One hand steadies a grease pump by this bar while the other works the lever. The bar's inner end is also the pivot of a swing link. Measured along its axis from the middle of a lug on the pump's head, the lug is 6.5 mm wide with an 11 mm hole. The link straddles it, 11 mm wide overall, with 11.1 mm holes. A cheek of the head begins 8.25 mm beyond the middle and has an M8x1 thread, 10.7 mm deep. On the hand's side the head leaves a radius of 9 mm free. A rubber sleeve, 71 mm long with a 14.2 mm bore, has to stay on under a pull. The hand loads the bar with 250 N, 87.5 mm from the middle, and the link presses with 4.6 kN. The bar must unscrew for service. Quantity: 2,000 a year.

One turned piece serves as handle, pivot and fastener. The pin is 10.95 mm across and passes through link and lug; its end face is screwed tight against the cheek by an M8x1 thread.

The hand's load bends the pin most where it enters the lug: 250 N × 84 mm / 129 mm³ = 163 MPa. The link adds about 22 MPa. 42CrMo4 carries that with a wide margin. A 1.5 mm fillet eases the step to the bar, and the shoulder stands 2 mm off the link to make room for it.

The bar is 15 mm across, so the sleeve stretches by 0.8 mm and grips. An 18 mm head keeps it from sliding off. The 120.5 mm length puts the sleeve 44.5 mm out from the shoulder, away from the moving link.

A 4 mm hexagon socket is broached in the outer end over a drilled pilot. Zinc plating protects the bar outdoors.

The part in CadQuery (millimetres):

```python
"""Handle bar. Along z from the shoulder of its pin, on which the swing link rocks."""

import cadquery as cq

LEAD = 1  # chamfer of the thread's tip and the head's edge
M8 = 8
FINE_RELIEF = 1.6
LUG_W = 6.5
SLOT_W = 5
BAR_D, BAR_L, BAR_HEAD_D, BAR_HEAD, KEY_FLATS, KEY_L, KEY_PILOT, KEY_PILOT_L = 15, 120.5, 18, 5, 4, 5, 4.1, 7
BAR_X, BAR_PIN_D, BAR_FILLET, BAR_THREAD_L, BAR_RELIEF_D = 7.5, 10.95, 1.5, 9.5, 6.7  # pin with an M8x1 end
CHEEK_X = LUG_W / 2 + SLOT_W
BAR_PIN_L = BAR_X + CHEEK_X  # the pin's end is screwed tight against the cheek

tip = -BAR_PIN_L - BAR_THREAD_L
handle = (
    cq.Workplane("XZ")
    .moveTo(0, tip)
    # threaded end and its relief
    .lineTo(M8 / 2 - LEAD, tip)
    .lineTo(M8 / 2, tip + LEAD)
    .lineTo(M8 / 2, -BAR_PIN_L - FINE_RELIEF)
    .lineTo(BAR_RELIEF_D / 2, -BAR_PIN_L - FINE_RELIEF)
    .lineTo(BAR_RELIEF_D / 2, -BAR_PIN_L)
    # pin, filleted into the shoulder
    .lineTo(BAR_PIN_D / 2, -BAR_PIN_L)
    .lineTo(BAR_PIN_D / 2, -BAR_FILLET)
    .tangentArcPoint((BAR_FILLET, BAR_FILLET), relative=True)
    # bar and head
    .lineTo(BAR_D / 2, 0)
    .lineTo(BAR_D / 2, BAR_L - BAR_HEAD)
    .lineTo(BAR_HEAD_D / 2, BAR_L - BAR_HEAD)
    .lineTo(BAR_HEAD_D / 2, BAR_L - LEAD)
    .lineTo(BAR_HEAD_D / 2 - LEAD, BAR_L)
    .lineTo(0, BAR_L)
    .close()
    .revolve(360, (0, 0, 0), (0, 1, 0))
)

# hexagon socket, corners on y, and its pilot bore
top = cq.Workplane("XY", origin=(0, 0, BAR_L))
socket = top.polygon(6, KEY_FLATS, circumscribed=True).extrude(-KEY_L).rotate((0, 0, 0), (0, 0, 1), 30)
handle = handle.cut(top.circle(KEY_PILOT / 2).extrude(-KEY_PILOT_L)).cut(socket)

result = handle
```
